- Joins a folding arm to a drone's body corner, and holds it rigid when open. One piece must serve all four corners, two of them upside down.
- Datum: the vertical fold axis, x outward along the open arm, y toward the side it folds to.
- Two decks clamp it, 35 mm apart, symmetrical about the arm's axis. M4 screws at (−42, −13), (−63, −13) and (−58, 4); 4 mm pins at (−52.5, −13) and (−65, 7).
- Arm: 30 mm tube, turning 135° on a 5 mm pin.
- A sleeve on the tube locks it: M35 × 1.5 inside, 18 mm of thread, then a cone.
- Two 3.5 mm leads and one of 2.4 mm pass from body to tube.
- Folded, a neighbouring pod passes 18.8 mm from the arm's axis, above or below.
- Load: 115 N upward at x = 327, or 38 N m at the pin.
- 600 a year, folded daily outdoors.

The arm needs a seat that is open on one side for folding and closed for flight. I turn the root from 50 mm bar, bore and thread it, then mill one side away. That leaves a trough of 30.2 mm bore and two ears for the pin.

The thread runs from x = 16 to 39. The trough's lips rise 5 mm past the centre line, so the thread covers more than half a turn and the sleeve can't slip off sideways. From 39 to 51 the nose tapers from 33 to 31.6 mm, and the sleeve's cone presses it onto the tube.

Only about 1.5 mm of wall remains under the thread, thinning to 0.7 mm at the lips' edges, and it is used daily, so the alloy is 7075-T6, anodised. The open tube presses on the trough's end with 38 / 0.051 = 740 N, which bends the trough at its first threads to roughly 35 MPa.

The block behind is 35 mm high, to fit the decks. Both faces have the same holes, so the piece works either way up. A 20 mm bore takes the leads.

The model, in CadQuery:

```python
"""Hinge root."""

import cadquery as cq

ROOT_H = 35
PLATE_T = 3
PITCH = {2: 0.4, 2.5: 0.45, 3: 0.5, 4: 0.7, 6: 1}  # ISO coarse threads
LOCK_D = 35
ROOT_BACK, ROOT_NECK, ROOT_SHOULDER, ROOT_END = -69, -35, 12, 51
ROOT_THREAD = (16, 39)
ROOT_BAR, NECK_D, NOSE_D = 50, 38, (33, 31.6)
TROUGH_D, TROUGH_FROM, TROUGH_LIP, ROOT_BORE = 30.2, -28, 5, 20
ROOT_SIDE, EAR_R, FORK_FROM, FORK_R = 12.5, 7, -30, 4.2
ROOT_HOLES, FRAME_TAP = [(-42, -13), (-63, -13), (-58, 4)], 8.5  # M4 above and below
ROOT_PINS, ROOT_PIN = [(-52.5, -13), (-65, 7)], (4, 8)  # spring pins locate it in both decks
PIN_D = 5
SIDES = (-1, 1)


def spin(profile):
    """Revolves a half section, given as (radius, place along the axis)."""
    points = [(x, r) for r, x in profile]
    return cq.Workplane("XY").polyline(points).close().revolve(360, (0, 0, 0), (1, 0, 0))


def block(x, y, z):
    """A box between two limits on each axis."""
    return (
        cq.Workplane("XY")
        .box(abs(x[1] - x[0]), abs(y[1] - y[0]), abs(z[1] - z[0]))
        .translate((sum(x) / 2, sum(y) / 2, sum(z) / 2))
    )


def bore(d, depth, side, points):
    """Holes into the top (side 1) or the bottom (side -1)."""
    return (
        cq.Workplane("XY", origin=(0, 0, side * ROOT_H / 2))
        .pushPoints(points)
        .circle(d / 2)
        .extrude(-side * depth)
    )


ROOT_TURNED = [(0, ROOT_BACK), (ROOT_BAR / 2, ROOT_BACK), (ROOT_BAR / 2, ROOT_NECK), (NECK_D / 2, ROOT_NECK), (NECK_D / 2, ROOT_SHOULDER - 1.5), (LOCK_D / 2, ROOT_SHOULDER),
               (LOCK_D / 2, ROOT_THREAD[1] - 1), (NOSE_D[0] / 2, ROOT_THREAD[1]), (NOSE_D[1] / 2, ROOT_END), (0, ROOT_END)]
ROOT_HOLLOW = [(ROOT_BORE / 2, ROOT_BACK), (ROOT_BORE / 2, TROUGH_FROM), (TROUGH_D / 2, TROUGH_FROM), (TROUGH_D / 2, ROOT_END)]


def root_plan():
    """Seen from above: the block, the ear round the pivot, and the trough, whose lips carry the thread past half a turn so that the sleeve can't slip off sideways."""
    back = -ROOT_H / 2
    edge = [(ROOT_BACK, ROOT_SIDE), (ROOT_BACK, -12.5), (ROOT_BACK + 5, back), (ROOT_END + 1, back), (ROOT_END + 1, 0.5), (ROOT_THREAD[1], TROUGH_LIP),
            (EAR_R + 2, TROUGH_LIP), (EAR_R - 3, EAR_R), (ROOT_NECK - 1, EAR_R), (ROOT_NECK - 7, ROOT_SIDE)]
    ear = cq.selectors.BoxSelector((ROOT_NECK - 2, TROUGH_LIP - 1, -1), (EAR_R + 3, EAR_R + 1, 1))
    return (
        cq.Workplane("XY")
        .polyline(edge)
        .close()
        .extrude(ROOT_H, both=True)
        .edges("|Z")
        .edges(ear)
        .fillet(EAR_R - 0.3)
    )


def fork_slot():
    """The arm swings out between the ears and the lips."""
    slot = block((FORK_FROM, ROOT_END + 6), (0, ROOT_H), (-TROUGH_D / 2, TROUGH_D / 2))
    return slot.edges("|Y").fillet(FORK_R)


def make_hinge_root():
    root = spin(ROOT_TURNED).cut(spin([(0, ROOT_BACK), *ROOT_HOLLOW, (0, ROOT_END)]))
    # the thread keeps its full round
    thread = block((ROOT_SHOULDER, ROOT_SHOULDER + ROOT_END), (-ROOT_H, 0), (-ROOT_H, ROOT_H))
    root = root.intersect(root_plan().union(thread))
    for side in SIDES:
        root = root.cut(block((ROOT_BACK, ROOT_SHOULDER), (-ROOT_H, ROOT_H), (side * ROOT_H / 2, side * ROOT_H)))
    root = root.cut(fork_slot())
    root = root.cut(bore(PIN_D, ROOT_H, 1, [(0, 0)]))
    for side in SIDES:
        # blind threads, with the tap drill's run-on
        root = root.cut(bore(4, FRAME_TAP, side, ROOT_HOLES[:2]))
        root = root.cut(bore(4 - PITCH[4], FRAME_TAP + 2 * PITCH[4], side, ROOT_HOLES[:2]))
        root = root.cut(bore(ROOT_PIN[0], ROOT_PIN[1] - PLATE_T, side, ROOT_PINS))
    return root.cut(bore(4, ROOT_H, 1, ROOT_HOLES[2:]))


result = make_hinge_root()
```
